Two people carry a 70 kg underwater vehicle, and this is the handle at its front, held in a gloved hand or hooked by a line, with up to 1,400 N upward. Take x aft from the front pair of screws and z up from the seat. The seat is flat and level, 39 mm wide at the front and 43 mm at the back, with tapped M5 holes at x 0 and x 100, each at y ±14. At the front pair the seat is a nylon pad 6 mm thick with clearance holes, and the threads begin under it. Behind it stands a sonar modem with its axis at x 188: a flange 106 mm across up to z 17, and a head 62 mm across from z 32 to z 82. The handle may not touch either. It lives in sea water and on deck, and 12 are needed a year.

The load and the modem shape this handle. I mill it in one piece from aluminium 6061-T6 and anodise it against the sea; a dozen a year justify no casting pattern.

An upright plate 10 mm thick carries an opening of 105 × 33 mm for a gloved hand. The grip above it is 15.5 mm high. With 1,400 N in its middle it sees about 50 MPa, far below yield. The opening's edges are rounded by 3 mm for the hand.

The foot is 40 mm wide and 5 mm thick. A pull at the rear end of the opening puts 830 N on each rear screw, 9 mm from the plate. If only 25 mm of foot works, that gives 72 MPa.

To keep a long grip, the plate's rear reaches over the modem's flange, 2 mm above it, and stops 2 mm short of the head. Two 5 mm eyes go through the plate.

The part in FreeCAD (millimetres):

```python
"""Forward handle.

x runs aft and z up. The brief's zero, midway between the front screws on the seat, lies here at x 182, y 0, z 113.
"""

import math
import FreeCAD as App
import Part
from FreeCAD import Vector

SIDES = (-1, 1)
CLEAR = {2.5: 2.9, 3: 3.4, 4: 4.5, 5: 5.5, 6: 6.6, 8: 9}


def rounded(points, y):
    """A polygon. A third number on a point rounds that corner."""
    corners = [Vector(point[0], y, point[1]) for point in points]
    ends, arcs = [], []
    for i, point in enumerate(points):
        corner = corners[i]
        if len(point) < 3:
            ends.append((corner, corner))
            arcs.append(None)
            continue
        radius = point[2]
        back = (corners[i - 1] - corner).normalize()
        ahead = (corners[(i + 1) % len(corners)] - corner).normalize()
        half = back.getAngle(ahead) / 2
        reach = radius / math.tan(half)
        start, end = corner + back * reach, corner + ahead * reach
        middle = corner + (back + ahead).normalize() * (radius / math.sin(half) - radius)
        ends.append((start, end))
        arcs.append(Part.Arc(start, middle, end).toShape())

    edges = []
    for i, arc in enumerate(arcs):
        if arc:
            edges.append(arc)
        edges.append(Part.LineSegment(ends[i][1], ends[(i + 1) % len(ends)][0]).toShape())
    return Part.Face(Part.Wire(edges))


DECK = 113  # height of the seat
FOOT_W, FOOT_T, FOOT_SCREW_Y = 40, 5, 14
HANDLE_T, HANDLE_TOP, HANDLE_TOE, HANDLE_HEEL = 10, 189, 152, 315
MODEM_FLANGE_TOP = 130
HANDLE = [(HANDLE_TOE, DECK), (HANDLE_HEEL, DECK), (HANDLE_HEEL, MODEM_FLANGE_TOP + 2, 6), (337, MODEM_FLANGE_TOP + 2),
          (337, HANDLE_TOP, 3), (187, HANDLE_TOP, 24)]
HAND_SLOT = (248, 157, 105, 33)  # middle x and z, length, height
GRIP_ROUND = 3
HANDLE_FOOT = (166, HANDLE_HEEL)
HANDLE_EYES = [Vector(x, -HANDLE_T / 2, z) for x, z in ((186, 158), (310, 148))]
HANDLE_NOSE_SCREWS = [Vector(182, s * FOOT_SCREW_Y, DECK) for s in SIDES]
HANDLE_HULL_SCREWS = [Vector(282, s * FOOT_SCREW_Y, DECK) for s in SIDES]


def hand_plate(profile, slot):
    x, z, length, height = slot
    r = height / 2 - 2
    x0, x1 = x - length / 2, x + length / 2
    z0, z1 = z - height / 2, z + height / 2
    opening = [(x0, z0, r), (x1, z0, r), (x1, z1, r), (x0, z1, r)]
    through = Vector(0, HANDLE_T, 0)
    plate = rounded(profile, -HANDLE_T / 2).extrude(through)
    return plate.cut(rounded(opening, -HANDLE_T / 2).extrude(through))


def grip_edges(part):
    """The edges of a handle's plate that a hand meets: its slot, on both faces."""
    x, z, length, height = HAND_SLOT
    edges = []
    for edge in part.Edges:
        c = edge.CenterOfMass
        if (abs(abs(c.y) - HANDLE_T / 2) < 0.01
                and abs(c.x - x) < length / 2 + 0.01
                and abs(c.z - z) < height / 2 + 0.01):
            edges.append(edge)
    return edges


start, end = HANDLE_FOOT
foot = Part.makeBox(end - start, FOOT_W, FOOT_T, Vector(start, -FOOT_W / 2, DECK))

handle = hand_plate(HANDLE, HAND_SLOT).fuse(foot).removeSplitter()
handle = handle.makeFillet(GRIP_ROUND, grip_edges(handle))

holes = [Part.makeCylinder(CLEAR[5] / 2, FOOT_T, place) for place in HANDLE_NOSE_SCREWS + HANDLE_HULL_SCREWS]
holes += [Part.makeCylinder(5 / 2, HANDLE_T, place, Vector(0, 1, 0)) for place in HANDLE_EYES]
handle = handle.cut(holes)

result = handle
Part.show(result)
```
